On a drill press, the table climbs a toothed rack that stands loose against a round column and travels round it when the table is swung. Something must hold the rack's upper end.

- Column: ground tube, 73 in diameter, not to be drilled or grooved.
- Rack: 16 wide and 8 thick, its flat back 36.55 from the column's axis. Its top is bevelled at 45 degrees, highest at the back.
- The rack must stay against the column through a full 360 degrees and keep about 1 of end play.
- The table's bracket rises from below. Its top is a flat ring, from 76 to 97 in diameter, and must be stopped here.
- The height is set at assembly; 120 of column is free above.
- Drilling loads do not pass through it.
- 5,000 are needed yearly.

A cone does the holding. The collar's underside opens at 45 degrees from the 73 mm bore to a mouth of 83, matching the rack's bevel. The corners of the rack's back run at √(36.55² + 8²) = 37.4 mm from the axis, so the end enters about 4 mm and can slide all the way round without tipping outward.

Outside the mouth, a narrow flat ring remains and meets the bracket.

The collar is 88 across and 18 high. Its 7.5 mm wall gives an M5 screw about nine threads, and the screw presses on the plain column, so the height can be set to suit the rack. The screw sits 11 mm up, clear of the cone, which ends at 5.

It is grey iron, cast as a ring and turned all over. From solid bar, more than two thirds of the metal would become chips.

The part in OpenSCAD (millimetres):

```openscad
// Rack collar.

$fn = 192;

COLUMN_D = 73;
RACK_SEAT_D = 83;  // the mouth of the 45 degree seat, in which the rack's upper end goes round
COLLAR_H = 18;
COLLAR_D = 88;
COLLAR_SCREW = 5;
COLLAR_SCREW_Z = 11;
COLLAR_ROUND = 0.8;
COLLAR_CHAMFER = 0.4;
eps = 0.01;

r = COLUMN_D / 2;
outside = COLLAR_D / 2;
seat = RACK_SEAT_D / 2;

// Points of a quarter circle about centre c, anticlockwise from angle start.
function quarter(c, radius, start) =
    [for (i = [0:6]) c + radius * [cos(start + 15 * i), sin(start + 15 * i)]];

module collar_profile() {
    polygon(concat(
        [[seat, 0]],
        quarter([outside - COLLAR_ROUND, COLLAR_ROUND], COLLAR_ROUND, -90),
        quarter([outside - COLLAR_ROUND, COLLAR_H - COLLAR_ROUND], COLLAR_ROUND, 0),
        [
            [r + COLLAR_CHAMFER, COLLAR_H],
            [r, COLLAR_H - COLLAR_CHAMFER],
            [r, seat - r]
        ]
    ));
}

module collar() {
    difference() {
        rotate_extrude() collar_profile();
        translate([0, 0, COLLAR_SCREW_Z])
            rotate([0, 90, 0])
                cylinder(d = COLLAR_SCREW, h = outside + eps);
    }
}

collar();
```
